This tank feeds a robot vacuum's mop. A dust bin's floor, z 35, closes it on top. The floor's round rear has a flat from x 41 to 88 on either side; a rim under the floor, 1.2 thick and 1.5 deep, fits inside the tank's walls with 0.1 to spare. Origin: floor under the robot's centre; y rearward, z up; mm.
- At least 0.25 L.
- Room: x ±92, y 66 to radius 168. Underside no lower than z 10 out to radius 137, z 15.5 at 147, z 20 at 169.
- Front: a 4 mm pick-up tube enters at x −78, z 29. The pump returns water through a coupler at x −63, z 29, which takes a 4 mm nose reaching y 61.8. Vent: 2 mm, x −40, z 30.5.
- Returned water goes to a distributor under the tank, x ±85, y 68.6 to 92.5, top at z 10.4, inlet at x −63, y 71.5. It must not run back into the tank.
- Rear: 8 mm filling hole, z 27.5.
- Mop plate clips, 16 wide, catch both sides at y 104, z 20 to 23; 30 N in all.
- 60,000 a year.

The bin serves as the roof, so the tank can be an open tub: one ABS moulding with 2 mm walls, cored from above and welded to the bin's floor. Its underside follows the given belly line. It holds about 0.3 L.

The pump's return is kept apart from the stored water. A nose on the front wall, bored 1.6 mm, leads into a column 6.4 mm thick that stands inside against that wall. A 2.4 mm bore runs down the column to the distributor, which lies in a recess 0.4 mm deep and is welded there.

Each mop clip needs a pocket about 1 mm deep in the side wall. That would leave only 1 mm against the water, so the wall is thickened inward to 2.75 mm there and 1.8 mm remain behind the pocket. The thickening starts inside the floor, 1 mm above the belly line, and rises with it. With a level start at z 11, its rear 7 mm would stick out of the rising underside, up to 3.2 mm below the belly line.

Slides form the nose, the holes in front, the filling hole and the pockets. The tub's inside corners are rounded by 1 mm; those at the column and the thickened spots are left sharp.

The model, in build123d:

```python
"""Water tank. Welded under the bin, whose floor is its roof. The pump returns its water by a spigot and a downpipe to the drip strip"""

import math
from build123d import *

WALL = 2.0
DRAFT = 0.6
COVE = WALL / 2
BELLY = [(137, 10), (147, 15.5), (169, 20)]  # radius, height of the underside
BELLY_Z = BELLY[0][1]
BAY_Y = 66
BIN_Y = 67
BIN_R = 167.4
BIN_Z = 35
TANK_HALF = 90
FACET_X = (41, 88)
SPIGOT = (-78, 29)
RETURN = (-63, 29)
VENT = (-40, 30.5)
FILLER_Z = 27.5
DRIP_STRIP = (-85, 85, 68.6, 92.5)
DRIP_ROWS = (71.5, 80, 89)
MOP_CLIP_Y = 104
MOP_CLIP_Z = 20
MOP_CLIP_W = 16


def polar(r, angle, about=(0, 0)):
    return about[0] + r * math.cos(math.radians(angle)), about[1] + r * math.sin(math.radians(angle))


def bearing(a, b):
    return math.degrees(math.atan2(b[1] - a[1], b[0] - a[0]))


def disc(at, d):
    return Face(Wire.make_circle(d / 2, Plane((*at, 0))))


def outline(*corners):
    """A polygon; a third number rounds its corner."""
    turn = sum(a[0] * b[1] - a[1] * b[0] for a, b in zip(corners, corners[1:] + corners[:1]))
    face = Face(Wire.make_polygon([c[:2] for c in corners[:: 1 if turn > 0 else -1]]))
    for x, y, r in (c for c in corners if len(c) > 2 and c[2]):
        face = face.fillet_2d(r, [face.vertices().sort_by_distance((x, y, 0))[0]])
    return face


def box(x0, x1, y0, y1, r=0):
    return outline((x0, y0, r), (x1, y0, r), (x1, y1, r), (x0, y1, r))


def tile(at, w, h, r=0):
    return box(at[0] - w / 2, at[0] + w / 2, at[1] - h / 2, at[1] + h / 2, r)


def faces_of(sketch):
    return [f for s in sketch for f in faces_of(s)] if isinstance(sketch, list) else list(sketch.faces())


PLANES = {"z": (Plane.XY, 1), "x": (Plane.YZ, 1), "y": (Plane.XZ, -1)}  # sketches are (x, y), (y, z) and (x, z)


def prisms(sketch, start, end, lean=DRAFT, along="z"):
    """The sketch extruded from one level to another; it narrows toward the end by the draft."""
    plane, sign = PLANES[along]
    base, solids = plane.offset(sign * start), []
    way = base.z_dir * sign * (end - start)
    for face in faces_of(sketch):
        solid = Solid.extrude(base.location * face, way)
        sides = [f for f in solid.faces() if abs(f.normal_at().dot(base.z_dir)) < 0.01]
        solids.append(solid.draft(sides, Plane(base.origin, z_dir=way), lean) if lean else solid)
    return solids


def prism(sketch, start, end, lean=DRAFT, along="z"):
    return prisms(sketch, start, end, lean, along)[0]


def pad(sketch, start, end, lean=DRAFT, along="z"):
    add(prisms(sketch, start, end, lean, along))


def pocket(sketch, start, end, lean=DRAFT, along="z"):
    add(prisms(sketch, start, end, lean, along), mode=Mode.SUBTRACT)


def turned(*profile, at=(0, 0), along="z"):
    """A profile of (radius, level) revolved about the axis through a place."""
    plane, sign = PLANES[along]
    section = Plane.XZ.location * outline(*[(p[0], sign * p[1], *p[2:]) for p in profile])
    return plane.location * Pos(*at) * Rot(0, 0, 90) * Solid.revolve(section, 360, Axis.Z)


def cove(*levels, radius=COVE, along="z", where=lambda at: True):
    """Rounds the inside corners of the part so far: those at the levels, or all of them."""
    first, notches = {}, []
    for face in faces():
        for edge in face.edges():
            if first.setdefault(edge, face) != face:
                at = edge @ 0.5
                chosen = where(at) and (not levels or any(abs((at.X, at.Y, at.Z)["xyz".index(along)] - level) < 0.01 for level in levels))
                if chosen and face.normal_at(at).cross(first[edge].normal_at(at)).dot(edge % 0.5) < -0.3:
                    notches.append(edge)
    fillet(notches, radius)


def mirrored(shape):
    return shape.mirror(Plane.YZ)


def belly(lift=0):
    """All that lies above the robot's underside."""
    (r1, z1), (r2, z2) = BELLY[1:]
    edge = [*BELLY[:2], (2 * r2 - r1, 2 * z2 - z1)]
    return turned((0, BELLY_Z + lift), *[(r, z + lift) for r, z in edge], (edge[-1][0], 45), (0, 45))


FACET = [(x, math.sqrt(BIN_R**2 - x**2)) for x in FACET_X]  # ends of the flat on the round rear, as on the bin above
FACET_ANGLE = bearing(*FACET)


def sides(face):
    return [face, mirrored(face)]


def cassette_plan(half, inset=0):
    """The bin's outline: square in front, round behind, with a flat on either side of the rear."""
    (x0, y0), (x1, y1) = [polar(d, FACET_ANGLE, polar(-inset, FACET_ANGLE + 90, FACET[0])) for d in (-8, 58)]
    flats = sides(outline((x0, y0), (x1, y1), (x1, 200), (x0, 200)))
    return (box(inset - half, half - inset, BIN_Y + inset, 200, 5 - inset) & disc((0, 0), 2 * (BIN_R - inset))).cut(*flats)


TANK_FRONT = BIN_Y + 0.35 + (BIN_Z - SPIGOT[1]) * math.tan(math.radians(DRAFT))
DOWNPIPE, STRIP_TOP = (RETURN[0], DRIP_ROWS[0]), BELLY_Z + 0.4


def tank_holes(past=0):
    """The filler behind; in front the holes of the pick-up tube, the vent and the pump's return."""
    front = prisms([disc(SPIGOT, 4.1), disc(VENT, 2)], BIN_Y - 1 - past, BIN_Y + 4, 0, "y")
    return [prism(disc((0, FILLER_Z), 8), 162, 175 + past, 0, "y"), *front, rod(1.6, BAY_Y - 5 - past, DOWNPIPE[1], RETURN, "y")]


def nose(at, end):
    """A spigot for a water coupler."""
    return turned((0, BAY_Y - 4.2), (1.5, BAY_Y - 4.2), (2, BAY_Y - 3.2), (2, end), (0, end), at=at, along="y")


def mop_catches(x1=TANK_HALF + 2):
    return [prism(tile((MOP_CLIP_Y, MOP_CLIP_Z + 1.5), MOP_CLIP_W + 0.2, 3), s * (TANK_HALF - 1.05), s * x1, 0, "x") for s in (1, -1)]


def rod(d, z0, z1, at=(0, 0), along="z"):
    return prism(disc(at, d), z0, z1, 0, along)


with BuildPart() as p:
    pad(cassette_plan(TANK_HALF + 0.35, 0.35), BIN_Z, BELLY_Z - 1)
    add(belly(), mode=Mode.INTERSECT)
    add(prism(cassette_plan(TANK_HALF + 0.35, 0.35 + WALL), BIN_Z, BELLY_Z - 1) & belly(WALL), mode=Mode.SUBTRACT)
    cove()
    # Thicker wall behind the mop clips' pockets; it starts within the floor and rises with it
    add([s & belly(1) for s in prisms(sides(box(TANK_HALF - 3, TANK_HALF - 1.5, MOP_CLIP_Y - MOP_CLIP_W / 2 - 2.5, MOP_CLIP_Y + MOP_CLIP_W / 2 + 2.5)), BELLY_Z, MOP_CLIP_Z + 5)])
    pad(disc(DOWNPIPE, 6.4), BELLY_Z + 1, RETURN[1] + 3)
    add(nose(RETURN, TANK_FRONT + 1))
    pocket(box(*DRIP_STRIP, 4), BELLY_Z, STRIP_TOP, 0)
    pocket(disc(DOWNPIPE, 2.4), STRIP_TOP, RETURN[1] + 1.5)
    add(tank_holes() + mop_catches(), mode=Mode.SUBTRACT)

result = p.part
```
